Three of these hold an upright cable duct beside and behind a moving mast. At 60 machines a year that makes 180.

Use the middle of the mast's flat back as datum. The mast is a 300 mm square steel tube with 16 mm corner radii. The duct is a steel channel, and its near side is a flat strip 300 mm to the left of the datum, running from 128 to 158 mm behind the mast's back. An energy chain hangs in front of the duct. Its brackets come to within 6 mm of the plane of that near side, so nothing may stick out past it.

Duct and cables weigh about 30 kg and move with the mast, which brakes sideways at up to 4.6 m/s². All these parts are painted steel and may be welded.

The arm only has to bridge a slanting gap, so it is one flat piece of 8 mm S235 plate lying level, with no bends. Its foot is 110 mm long and starts 130 mm left of the mast's middle. That is 4 mm inside the point where the corner radius begins, so the weld lies on flat steel.

From there the plate runs diagonally to the duct and narrows from about 78 to 36 mm. Its end is a straight 30 mm edge that matches the duct's side. The arm never crosses that plane, so the chain keeps its 6 mm.

Each arm carries about 100 N. Taken as a free cantilever, it bends with roughly 27 N m at the mast, where it is some 67 mm wide, which makes about 37 MPa. Sideways braking acts in the plane of the plate, where it is far stiffer.

The model, in FreeCAD:

```python
"""Duct arm. From the mast's back to the duct's side; the origin is the middle of the mast's back."""

import FreeCAD as App
import Part
from FreeCAD import Vector


def box_tube(w, h, wall, r):
    return {"type": "box", "w": w, "h": h, "wall": wall, "r": r}


LEG_WALL = 8
MAST, MAST_Y = box_tube(300, 300, 8, 16), 500
MAST_HALF = MAST["w"] / 2
Z_CHAIN = {"w": 90, "h": 36, "inside": (76, 25), "pitch": 52, "dividers": ()}
CHAIN_H = Z_CHAIN["h"]
CHAIN_R = 100
MAST_CHAIN_X = -360
MAST_CHAIN_Y = 560
DUCT = {"type": "channel", "w": 120, "h": 30, "wall": 6}
DUCT_Y = MAST_CHAIN_Y + 2 * CHAIN_R + CHAIN_H / 2

x, y = MAST_CHAIN_X + DUCT["w"] / 2, DUCT_Y - MAST_Y - MAST_HALF
points = [(-130, 0), (-20, 0), (-20, 15), (x + 20, y + DUCT["h"]), (x, y + DUCT["h"]), (x, y)]
profile = Part.makePolygon([Vector(px, py, 0) for px, py in points + points[:1]])
plate = Part.Face(profile).extrude(Vector(0, 0, LEG_WALL))

result = plate
Part.show(result)
```
